- A rocker switch is the only stop of a small 12 V school racer. This part holds it at the side of the frame, where a hand finds it.
- Frame: a 15 mm square bar with a slot along the middle of its outer face, which takes M3 screws. Datum is the slot's centreline.
- Switch: body 28 x 10.6 mm, 18 mm deep behind the panel; bezel 31 x 14 mm. It snaps in from the front, and its wings spring out behind a 3 mm panel.
- The body must pass above the bar, whose top is 7.5 mm over the datum.
- Pupils press it with up to 20 N, and bump into it.
- Along the bar's outer face, the nearest neighbour begins 26 mm from the switch's middle.
- 3,000 a year.

The switch's depth sets the layout: its body can't go through the bar, so it goes over it. I put the window's middle 14 mm above the slot. Its lower edge is then at 8.6 mm, and the body clears the bar by about 1 mm.

The window is 28.2 x 10.8 mm, and the bezel covers its edge all round. The plate is 3 mm thick, as the snap wings ask, and 44 x 31 mm, which leaves nearly 8 mm beside the window. It reaches 7 mm below the slot, so it stays within the bar's face.

Pressing with 20 N bends the plate hardest at the window's lower edge, 5.4 mm below the switch's middle, where only the two sides carry: 108 N mm on 15.8 x 3² / 6 = 24 mm³, or 5 MPa. Moulded PA6-GF30 takes that easily and insulates. Two screws 32 mm apart hold it, and a third hole lies between them. The corners are cut by 4.5 mm and rounded.

CAD program (CadQuery, mm):

```python
"""Switch plate."""

import cadquery as cq

DRAFT = 1
M3_CLEAR = 3.3
PLATE_T = 3
SWITCH_RISE = 14
SWITCH_PLATE = (44, 31)
SWITCH_PLATE_DROP = 7
SWITCH_SCREWS = 32
SWITCH_BODY = (28, 10.6, 18)

outline = (
    cq.Sketch()
    .rect(*SWITCH_PLATE)
    .vertices()
    .chamfer(4.5)
    .reset()
    .vertices()
    .fillet(1)
    .reset()
)

switch_opening = cq.Workplane("XY", origin=(0, SWITCH_RISE, 0)).box(
    SWITCH_BODY[0] + 0.2, SWITCH_BODY[1] + 0.2, 4 * PLATE_T
)

plate = (
    cq.Workplane("XY", origin=(0, SWITCH_PLATE[1] / 2 - SWITCH_PLATE_DROP, 0))
    .placeSketch(outline)
    .extrude(PLATE_T, taper=DRAFT)
    .cut(switch_opening)
    .faces(">Z")
    .workplane(origin=(0, 0, 0))
    .rarray(SWITCH_SCREWS / 2, 1, 3, 1)
    .hole(M3_CLEAR)
)

result = plate
```
